Inside a delivery cabinet hangs a separate liner with shelves. Along the closed long side it needs a support on the cabinet's wall.

Datum: the wall's outer face, at the middle of the liner's length.

- The wall is 1 mm steel, smooth outside, and made of two sheets whose seam crosses the support. Nothing may show outside.
- The end wall's inner face lies 266 mm from the middle at the rear, and 312 at the front.
- The liner rests on two bought M4 standoffs, 18 mm inside the wall's outer face and 450 apart. They are 18 long, are pressed into holes of 7.1 mm, and end flush with the support's underside.
- Liner and load weigh 27 kg; about half comes here, so 66 N on each standoff. Reckon with 200 N over door sills.
- Indoors, 200 a year.

Each standoff loads a shelf-like web that sticks out from the wall, so bending at the wall decides the thickness. The support is an angle of DC01: an 18 mm flange, welded flat to the wall, and a web.

The standoff stands 14.5 mm from the flange's inner face. If the load spreads at 45 degrees, a strip about 36 mm wide carries it: 200 × 14.5 / (36 × 2.5² / 6) = 77 MPa in 2.5 mm sheet. In 2 mm it would be 121 MPa, too close to the yield of this soft steel for a load that returns at every sill.

The angle is 522 long, which puts 36 mm of metal beyond each standoff and ties both wall sheets together across their seam. The web reaches 50 mm in from the outside, further than the load needs. It is laser-cut and bent once, and the standoffs are pressed in while it is still loose and bare, because no press reaches them inside the cabinet. Then it is welded in and coated with the cabinet, with the standoffs' threads plugged.

The model, in CadQuery:

```python
"""Sill, the liner's support on the closed side. It is drawn upside down: x runs in from the wall's outer face, and z runs down from the web's top, so in the cabinet the flange hangs below the web."""

import cadquery as cq

WIDTH = 400
SIDE = WIDTH / 2
SKIN = 1  # sheet of the covers
OPENING = 486
SILL_DEPTH = 50
FRAME_FLANGE = 18
SILL_T = 2.5
LINER_SCREW_X, LINER_SCREWS = (-160, 182), 450  # from the cabinet's middle to the liner's screws, on the door side and on this side; their distance along the wall
FLOOR_STANDOFF = (7.1, 18)
FRAME_LENGTH = OPENING + 2 * FRAME_FLANGE
SIDES = (-1, 1)


def frame_angle(depth, length, t):
    """An angle along y: its web lies on z = 0 and reaches depth from the outer face at x = 0; its flange is welded to the wall."""
    return (
        cq.Workplane("XZ")
        .moveTo(SKIN, FRAME_FLANGE)
        .lineTo(SKIN, 2 * t)
        .tangentArcPoint((SKIN + 2 * t, 0), relative=False)
        .lineTo(depth, 0)
        .lineTo(depth, t)
        .lineTo(SKIN + 2 * t, t)
        .tangentArcPoint((SKIN + t, 2 * t), relative=False)
        .lineTo(SKIN + t, FRAME_FLANGE)
        .close()
        .extrude(length / 2, both=True)
    )


sill = (
    frame_angle(SILL_DEPTH, FRAME_LENGTH, SILL_T)
    .copyWorkplane(cq.Workplane("XY"))
    .pushPoints([(SIDE - LINER_SCREW_X[1], k * LINER_SCREWS / 2) for k in SIDES])
    .circle(FLOOR_STANDOFF[0] / 2)
    .cutThruAll()
)

result = sill
```
